When a steering fin hits a rock, something cheap must break before its sealed titanium stock bends, which happens at 5.7 N m. That something is this post, which joins the fin to the stock.

Heights are outward from the hull boss's top. The stock's head is 8 mm across, with a 6 mm hole from 2.5 to 8.5, and a 1.5 mm spring pin crosses it at 4.5. The fin is hollow round that head. Above it the fin has a 6.2 mm round socket up to 22.5, with a flat 2.2 mm off the axis from 14.5 up. An M2.5 screw enters square to that flat at 17.5 and must find its thread in the post.

The fin's tip is at 56. The post has to survive 37 N there, when the vehicle lies on a fin, and break near 60 N from any side. Sea water. Four per vehicle, 200 a year, plus spares.

Breaking cleanly matters more here than strength, and metal would bend and jam in the stock. Phenolic laminate snaps, stands sea water and machines well, so the post is turned from rod, then milled and drilled.

It is 5.96 mm in diameter and 19.5 mm long, with chamfered ends. The weak section is just above the stock's head, 47.5 mm below the tip. There 60 N gives 2.85 N m, or 137 MPa on 20.8 mm³, which is about where I expect the laminate to fail. The 37 N case gives 85 MPa. Both need breaking tests. At 60 N the stock, with its longer lever of about 56 mm, sees 3.4 of its 5.7 N m.

The section there is fully round, so its shape favours no side. The 1.5 mm pin hole lies inside the head. The flat begins at 14, inside the fin's socket; it turns the fin and gives the screw a square entry to its 2.5 mm threaded hole.

The part in FreeCAD (millimetres):

```python
"""Fin post."""

import FreeCAD as App
import Part
from FreeCAD import Vector

STOCK_HEAD_R = 4
STOCK_SOCKET = 3
POST_R, POST_FOOT, POST_TOP = STOCK_SOCKET - 0.02, 2.5, 22
POST_PIN, POST_PIN_Z = (1.5, 2 * STOCK_HEAD_R), 4.5  # spring pin through head and post
POST_FROM, POST_FLAT, FIN_SCREW_Z = 14, 2.2, 17.5  # the flat that turns the fin
POST_OUTSIDE = [(POST_FOOT, POST_R - 0.4), (POST_FOOT + 0.4, POST_R), (POST_TOP - 0.4, POST_R), (POST_TOP, POST_R - 0.4)]
FORE = Vector(1, 0, 0)


def wall(outside):
    """Half section of a solid turned piece."""
    points = [(outside[0][0], 0), *outside, (outside[-1][0], 0)]
    points.append(points[0])
    return Part.Face(Part.makePolygon([Vector(r, 0, z) for z, r in points]))


post = wall(POST_OUTSIDE).revolve(Vector(0, 0, 0), Vector(0, 0, 1), 360)
flat = Part.makeBox(10, 3, POST_TOP, Vector(-5, -POST_FLAT - 3, POST_FROM))
pin_hole = Part.makeCylinder(POST_PIN[0] / 2, 10, Vector(-5, 0, POST_PIN_Z), FORE)
screw_hole = Part.makeCylinder(1.25, 10, Vector(0, -5, FIN_SCREW_Z), Vector(0, 1, 0))
post = post.cut(flat).cut(pin_hole).cut(screw_hole).removeSplitter()

result = post
Part.show(result)
```
